The box frame of a small rover has a long member at each lower and upper edge of its sides. The suspension's load enters at the member's middle. Positions count from mid-length.

- Fits between two end members whose inner faces are 660 mm apart. Each sends one M5 screw 11 mm into the end, on the axis.
- A 20 × 20 mm cross member butts on the inner face at 0. It has an M5 thread on its axis.
- A flat pivot plate lies on the outer face from −30 to +30 and pulls on M5 screws at ±20. Nothing may stand proud under it.
- Thin walls, a floor and small brackets are screwed on along the length. Their places change every season.
- Section: 20 mm high and wide, to match the end members.
- Load: 590 N vertically, through the two plate screws.
- Four a year.

Fixings that move every season call for slots, not drilled holes. So this is slotted 20 × 20 profile in aluminium 6063-T6, sawn to 660 mm. Nuts slide to wherever a wall or bracket needs them.

The profile's core is tapped M5 at both ends, 14 mm deep, for screws that reach 11 mm in.

At mid-length a 5.5 mm hole lets a screw through into the cross member. Its 9 mm counterbore is 6.1 mm deep, so a 5 mm high screw head sits 1.1 mm below the face and the pivot plate lies flat.

The load gives 295 N × 310 mm = 91 N m between the plate screws. The section modulus at the hole is about 655 mm³, so the stress is 140 MPa. Yield is about 170 MPa, which leaves a margin of 1.2. The hole costs little, as it lies near the neutral axis for vertical load.

The part in CadQuery (millimetres):

```python
"""Side rail, along z from one end: mid-length, the brief's 0, is at z = 330. The outer face is at +x, and y points up."""

import cadquery as cq

RAIL = 20
RAIL_R = 1.5
SLOT_W, SLOT_LIP, SLOT_ROOM, SLOT_SIDE, SLOT_DEPTH, SLOT_FLOOR = 6.2, 1.5, 12, 2.9, 6.1, 5.6
CORE_D = 4.2
CORE_THREAD = 14
RAIL_CBORE = 9
BODY_X = 350
SIDE_RAIL_L = 2 * (BODY_X - RAIL)
CLEAR = {2.5: 2.9, 3: 3.4, 4: 4.5, 5: 5.5, 6: 6.6, 8: 9}

half = [(0, SLOT_W), (SLOT_LIP, SLOT_W), (SLOT_LIP, SLOT_ROOM), (SLOT_SIDE, SLOT_ROOM), (SLOT_DEPTH, SLOT_FLOOR)]
slot = (
    cq.Workplane("XY")
    .polyline([(RAIL / 2 - depth, w / 2) for depth, w in half] + [(RAIL / 2 - depth, -w / 2) for depth, w in half[::-1]])
    .close()
    .extrude(SIDE_RAIL_L)
)

part = (
    cq.Workplane("XY")
    .rect(RAIL, RAIL)
    .extrude(SIDE_RAIL_L)
    .edges("|Z")
    .fillet(RAIL_R)
    .faces(">Z")
    .workplane(origin=(0, 0, 0))
    .hole(CORE_D)
)
for angle in (0, 90, 180, 270):
    part = part.cut(slot.rotate((0, 0, 0), (0, 0, 1), angle))

# The tapped cores of a rail
for end in ("<Z", ">Z"):
    part = part.faces(end).workplane(origin=(0, 0, 0)).hole(5, CORE_THREAD)

result = part.copyWorkplane(cq.Workplane("YZ", origin=(RAIL / 2, 0, SIDE_RAIL_L / 2))).cboreHole(
    CLEAR[5], RAIL_CBORE, SLOT_DEPTH
)
```
